A walking robot's metal legs would slip and scratch on smooth indoor floors, so each tip needs a soft, gripping cover that students can replace by hand. The tip is a flat blade 2.28 mm thick. Its end is rounded at 2 mm radius, and from there its two edges spread at about 10° to each other, to a width of some 7 mm at 18 mm above the centre of that radius. The foot presses on the floor with up to 10.5 N, at changing angles, and drags a little at each step. Six to a robot make 1,800 a year.

The cover must grip both the floor and the blade, so it is a sock of NBR rubber with nothing else to hold it. At 1,800 a year a small two-part mould is justified; it parts at the mouth, and its core carries a blade that forms the pocket.

The pocket is 0.2 mm smaller than the metal on every side, so the rubber is stretched once fitted. It needs that grip, because the blade widens upward and so tends to push the cap off. The cap therefore covers the lowest 20 mm of the leg instead of just the tip. A hard snag can still pull it off, and it pushes back on by hand.

The unstretched wall is 1.5 mm round the edge and 1.3 mm on each flat. The end is round at 3.3 mm radius, so the foot rolls as the leg's angle changes in the plane of the blade. The outer edges are rounded at 1.5 mm, so the foot doesn't stand on a sharp corner when the leg tips out of that plane. The mouth edge stays sharp, since that is where the mould parts.

CAD program (build123d, mm):

```python
"""Foot cap. A flat rubber sock along y, with its origin in the toe."""

import math
from build123d import *

PLATE = 2.28
SHIN_TOP = 38.5
SHIN_HEEL = -18.5
SHIN_FRONT = [(13.5, SHIN_TOP, 4), (27.5, -31, 8), (15, -71, 30)]  # x, y, radius of its corners
SHIN_BACK = [(13, -43, 6), (7, SHIN_HEEL, 9)]
TOE, TOE_R = (-8.5, -107.5), 2
CAP_MOUTH, CAP_WALL, CAP_SIDE, CAP_GRIP = -89.5, 1.3, 1.1, 0.2


def polar(r, degrees):
    return Vector(r * math.cos(math.radians(degrees)), r * math.sin(math.radians(degrees)))


def touch(centre, r, point, way):
    """Where a line from point touches the circle; way 1 lies anticlockwise of the point, seen from the centre."""
    d = Vector(point[:2]) - Vector(centre)
    p = Vector(centre) + polar(r, math.degrees(math.atan2(d.Y, d.X) + way * math.acos(r / d.length)))
    return p.X, p.Y


def rounded(corners):
    """A face through corners (x, y) or (x, y, radius)."""
    with BuildSketch(mode=Mode.PRIVATE) as outline:
        with BuildLine():
            Polyline(*[c[:2] for c in corners], close=True)
        make_face()
        for x, y, r in (c for c in corners if len(c) == 3):
            fillet(outline.vertices().sort_by_distance((x, y, 0))[0], r)
    face = outline.face()
    return face if face.normal_at().Z > 0 else -face


def toe_profile(grow, mouth):
    """The shin's tip, grown all round, from the level of mouth down."""
    front, back = touch(TOE, TOE_R, SHIN_FRONT[-1], -1), touch(TOE, TOE_R, SHIN_BACK[0], 1)
    sides = []
    for start, end in ((front, SHIN_FRONT[-1]), (back, SHIN_BACK[0])):
        p = Vector(TOE) + (Vector(start) - Vector(TOE)) * (1 + grow / TOE_R)
        sides.append([(p.X, p.Y), (p.X + (mouth - p.Y) * (end[0] - start[0]) / (end[1] - start[1]), mouth)])
    flanks = rounded([TOE, *sides[0], *sides[1][::-1]])
    with BuildSketch(mode=Mode.PRIVATE) as profile:
        add(flanks)
        with Locations(TOE):
            Circle(TOE_R + grow)
    return profile.sketch


CAP_AXIS = (Vector(SHIN_FRONT[-1][:2]) - Vector(TOE)).normalized() + (Vector(SHIN_BACK[0][:2]) - Vector(TOE)).normalized()
CAP_TURN = math.degrees(math.atan2(CAP_AXIS.X, CAP_AXIS.Y))
CAP_FRAME = Rot(0, 0, CAP_TURN) * Pos(-TOE[0], -TOE[1], -PLATE / 2)  # the shin, seen from its cap

outside, pocket = toe_profile(CAP_WALL, CAP_MOUTH), toe_profile(-CAP_GRIP, CAP_MOUTH + 1)
middle = Plane(CAP_FRAME * Pos(0, 0, PLATE / 2))
with BuildPart() as cap:
    with BuildSketch(middle):
        add(outside)
    extrude(amount=PLATE / 2 + CAP_SIDE, both=True)
    mouth = cap.faces().sort_by(Axis.Y)[-1]
    fillet([e for e in cap.edges() if abs(e.center().Z) > PLATE / 2 and e not in mouth.edges()], 1.5)
    with BuildSketch(middle):
        add(pocket)
    extrude(amount=PLATE / 2 - CAP_GRIP, both=True, mode=Mode.SUBTRACT)

result = cap.part
```
